- Central upright of an easel. A tray and a clamp slide on it, fed on from the top.
- Datum: its foot, level with the lower rail's underside. Two rails, 60 mm high, touch its back, centred 30 and 1,070 mm up. Canvases lean on its front, 28 mm ahead of the rails.
- Each rail has two screws, 7 mm left and 13 mm up, and 7 mm right and 13 mm down, seen from behind. The upper pair is 5 × 40 mm, with 20 mm in the rail. The lower pair, 5 mm thick, runs on into a block on the mast's front.
- The sliders hook behind the mast's edges. Their hooks are 13 mm thick and 37 mm apart; the space in front of them is 61 mm wide and 13 mm deep.
- The tray's lock squeezes the edges with 625 N a side.
- The clamp hangs on an 8 mm bolt set 600 to 1,350 mm up, with 126 mm of its own adjustment. The washer behind has a 9 mm radius.
- Wood moisture varies by 7 points.
- 300 a year.

The hooks call for a T section: a flange 58 × 12 mm in front and a stem 36 mm wide behind it. The stem leaves 1.0 mm of play between the hooks. Made at mid-range moisture it swells 36 × 0.003 × 3.5 = 0.4 mm, which leaves room for the hooks to swell too. Behind the flange there are 16 mm for the 13 mm hooks, so they pass the rails.

Squeezed at its outer edge, 11 mm from the stem, and counted over only 100 mm of length, the flange sees 625 × 11 / (100 × 12² / 6) = 2.9 MPa across the grain. Ash bears that.

The bolt holes are 8.5 mm, at a 50 mm pitch. Two would clash with the upper rail, so one hole 7 mm above it replaces them. The bolt fits there but the washer doesn't, so that hole only pegs the clamp.

The mast is 1,445 mm long with a slightly crowned top. It is routed and drilled from the back in ash. The lower screw holes go through; the upper ones are blind pilots.

The part in CadQuery (millimetres):

```python
"""Mast."""

import cadquery as cq

EASE_R = 2  # the long back edges; the others are sanded, and drawn sharp
END_GAP = 1
MAST_SCREW = (5, 40)  # upper rail
STOP_SCREW = (5, 70)  # lower rail, through the mast into the stop block
PILOT_D = {3: 2, 3.5: 2.5, 4: 2.8, 5: 3.5, 6: 4.5}
SUNK = 0.8  # the screws' heads lie so far under the rail's back
UPRIGHT_T = 48
RAIL_H, RAIL_Z = 60, (235, 1275)
RAIL_T = 20
MAST_SCREWS = [(-7, 13), (7, -13)]  # (x, z) from a rail's middle
MAST_W, STEM_W, MAST_L, MAST_CROWN = 58, 36, 1445, 10
MAST_T = UPRIGHT_T - RAIL_T  # flush with the uprights, so that all three back canvas and tray
FLANGE_T = 12
MAST_Z = RAIL_Z[0] - RAIL_H / 2
STOP_SCREWS, MAST_PILOTS = ([(x, rail + z - MAST_Z) for x, z in MAST_SCREWS] for rail in RAIL_Z)
PEG_D, PEG_PITCH, PEG_TOP, PEG_PLACES = 8.5, 50, 1350, 16
PEG_OVER_RAIL = 7  # one hole for the two that the upper rail would cover; the bolt goes in, the nut has no room
PEG_ROW = [PEG_TOP - i * PEG_PITCH for i in range(PEG_PLACES)]
PEG_HOLES = [z for z in PEG_ROW if abs(MAST_Z + z - RAIL_Z[1]) > RAIL_H / 2]
PEG_HOLES = sorted([*PEG_HOLES, RAIL_Z[1] + RAIL_H / 2 + PEG_OVER_RAIL - MAST_Z])


def back(part, y, points):
    """Places (x, z) on a face that looks toward the back."""
    return part.copyWorkplane(cq.Workplane("XZ", origin=(0, y, 0))).pushPoints(points)


def clearance_d(screw):
    return screw[0] + 0.5


def pilot(screw, through):
    """Diameter and depth of the pilot hole for a screw that first passes through so much wood."""
    return PILOT_D[screw[0]], screw[1] + SUNK + END_GAP - through


def pilot_holes(places, screw, through):
    d, depth = pilot(screw, through)
    return places.hole(d, depth)


half, shoulder = MAST_W / 2, MAST_L - MAST_CROWN
stem = (
    cq.Workplane("XY")
    .box(STEM_W, MAST_T, MAST_L, centered=(True, False, False))
    .edges("|Z and <Y")
    .fillet(EASE_R)
)
flange = (
    cq.Workplane("XY", origin=(0, MAST_T - FLANGE_T, 0))
    .box(MAST_W, FLANGE_T, MAST_L, centered=(True, False, False))
    .edges("|Z and <Y")
    .fillet(EASE_R)
)
tee = stem.union(flange)

mast = (
    cq.Workplane("XZ")
    .moveTo(-half, shoulder)
    .lineTo(-half, 0)
    .lineTo(half, 0)
    .lineTo(half, shoulder)
    .threePointArc((0, MAST_L), (-half, shoulder))
    .close()
    .extrude(-MAST_T)
    .intersect(tee)
)
mast = back(mast, 0, [(0, z) for z in PEG_HOLES]).hole(PEG_D)
mast = back(mast, 0, STOP_SCREWS).hole(clearance_d(STOP_SCREW))
mast = pilot_holes(back(mast, 0, MAST_PILOTS), MAST_SCREW, RAIL_T)

result = mast
```
